Design the plate that carries the controls on top of a driverless cart's head. It lies on a sheet frame 199 mm long and 344 mm wide, with an opening of 160 x 292 mm, and is held by four M4 screws, 164 mm apart lengthwise and 314 mm across.

From the middle of the front pair of screws, as (back, right) in mm: 22 mm devices at (24,-72) for the emergency stop, (22,-126), (26,-10), (26,24), (80,14) and (80,-20); a 16 mm lamp at (120,128); 6 mm toggles at (145,-8) and (145,-45). Snap-in parts, whose barbs suit 1.5 mm sheet, are a 34 x 74 display at (36,84), a 56 x 88 gauge at (86,-90) and two 38 x 17 rockers at (124,92) and (124,54). The emergency stop gets struck by hand. We build 300 a year, for indoor use.

The snap-in barbs settle the thickness at 1.5 mm. I choose aluminium 5052, laser-cut flat and powder-coated; every opening comes out of the same cut, so a changed switch costs only a changed file.

The plate measures 185 x 332 mm with 3 mm corners. It stays inside the frame's outline and laps the opening by at least 12 mm in front and behind and 20 mm at the sides, so a blow on the emergency stop goes into the frame all round.

Openings have play for the parts and for the coat: 22.6 mm for the 22 mm barrels, 16.45 for the lamp, 6.3 for the toggles, and 0.4 mm over size for the rectangles. With powder 0.06 to 0.08 mm thick on each edge, play of 0.2 mm would leave the lamp and the snap-in parts only 0.04 to 0.08 mm, less than the laser's scatter of about 0.1 mm, and holes of 22.3 mm would narrow to 22.14 to 22.18 mm. As cut, the 22 mm devices' holes come out of the coating at 22.44 to 22.48 mm and the lamp's at 16.29 to 16.33 mm, near the middle of the 22.3 to 22.7 and 16.2 to 16.4 mm that IEC 60947-5-1 gives. The snap-in parts keep 0.24 to 0.28 mm of play and the toggles 0.14 to 0.18 mm, which is enough. The narrowest web between two openings, at the push buttons, is 11.4 mm. The four fixing holes are 4.5 mm.

The part in CadQuery (millimetres):

```python
"""Panel. x runs back and y to the right; the origin lies 158 mm behind the middle of the front pair of screws, and z = 0 is the underside."""

import cadquery as cq

PANEL_X, PANEL_HALF, PANEL_T = (-169, 16), 166, 1.5
PANEL_SCREWS = [(x, y) for x in (-158, 6) for y in (-157, 157)]
BUTTON_D, LAMP_D, TOGGLE_D = 22, 16, 6  # nominal barrels; IEC 60947-5-1 gives the coated holes for the first two, and powder takes 0.12 to 0.16 mm of each opening
START_AT, STOP_AT, READY_AT, RESET_AT = (-132, -10), (-132, 24), (-78, 14), (-78, -20)
EMERGENCY_AT, KEY_AT, FAULT_AT = (-134, -72), (-136, -126), (-38, 128)
ROCKERS_AT, ROCKER = [(-34, 92), (-34, 54)], (38, 17)
TOGGLES_AT = [(-13, -8), (-13, -45)]
DISPLAY_AT, DISPLAY = (-122, 84), (34, 74)
GAUGE_AT, GAUGE = (-72, -90), (56, 88)
CLEAR = {3: 3.4, 4: 4.5, 5: 5.5, 6: 6.6, 8: 9}

panel = (
    cq.Workplane("XY")
    .center(sum(PANEL_X) / 2, 0)
    .rect(PANEL_X[1] - PANEL_X[0], 2 * PANEL_HALF)
    .extrude(PANEL_T)
    .edges("|Z")
    .fillet(3)
)

for size, centres in ((DISPLAY, [DISPLAY_AT]), (GAUGE, [GAUGE_AT]), (ROCKER, ROCKERS_AT)):
    panel = panel.cut(
        cq.Workplane("XY").pushPoints(centres).rect(size[0] + 0.4, size[1] + 0.4).extrude(PANEL_T)
    )

buttons = [START_AT, STOP_AT, READY_AT, RESET_AT, EMERGENCY_AT, KEY_AT]
for d, centres in (
    (BUTTON_D + 0.6, buttons),
    (LAMP_D + 0.45, [FAULT_AT]),
    (TOGGLE_D + 0.3, TOGGLES_AT),
    (CLEAR[4], PANEL_SCREWS),
):
    panel = panel.cut(cq.Workplane("XY").pushPoints(centres).circle(d / 2).extrude(PANEL_T))

result = panel
```
